A straight exhaust pipe in a vacuum system, 38.1 mm outside and 34.9 inside, of 304 stainless, needs a KF40 connection to ISO 2861 at each end. One end meets a gate valve, the other the customer's pump line. The clamp on each joint reaches 6 mm behind the sealing face. During assembly a panel with a 58 mm hole is slid over the finished pipe. The gas is oxygen and CF4 with their reaction products, at down to 0.04 mbar. With two in each machine, 80 are needed a year.

The standard settles the face: 55 mm outside, a recess of 41.2 × 2.5 for the centring ring, a 3 mm rim and a 15 degree back for the clamp. At 55 mm it passes the 58 mm panel hole. What remains is how it joins the pipe.

I give it a neck with the pipe's own section, 38.1 by 34.9, and butt-weld the two. The bore runs through without a step, and there is no socket gap to trap gas. Both sides of the weld are 1.6 mm thick, so they heat evenly.

The piece is 20 mm long overall. That keeps the weld 14 mm away from the clamp, and its heat away from the sealing land. It is turned from 304 like the pipe, with the land finished to Ra 0.8.

The part in OpenSCAD (millimetres):

```openscad
// Exhaust flange.

$fn = 192;

KF_D = 55;
KF_RECESS = 41.2;
KF_RECESS_DEEP = 2.5;
KF_RIM = 3;
KF_TAPER = 15;
PIPE_D = 38.1;
PIPE_BORE = 34.9;
PIPE_FLANGE_L = 20;
eps = 0.01;

// A round along z.
module rod(d, start, end) {
    translate([0, 0, start])
        cylinder(d = d, h = end - start);
}

// How far behind its face a KF40 flange meets the tube.
function kf_back(tube) = KF_RIM + (KF_D - tube) / 2 * tan(KF_TAPER);

// The outside of a KF40 flange whose face lies at z = 0, with the tube above it.
module kf_flange(tube) {
    rotate_extrude()
        polygon([
            [0, 0],
            [KF_D / 2, 0],
            [KF_D / 2, KF_RIM],
            [tube / 2, kf_back(tube)],
            [0, kf_back(tube)]
        ]);
}

module exhaust_flange() {
    difference() {
        union() {  // KF40, butt-welded to the pipe
            rod(PIPE_D, 0, PIPE_FLANGE_L);
            kf_flange(PIPE_D);
        }
        rod(KF_RECESS, -eps, KF_RECESS_DEEP);
        rod(PIPE_BORE, -eps, PIPE_FLANGE_L + eps);
    }
}

exhaust_flange();
```
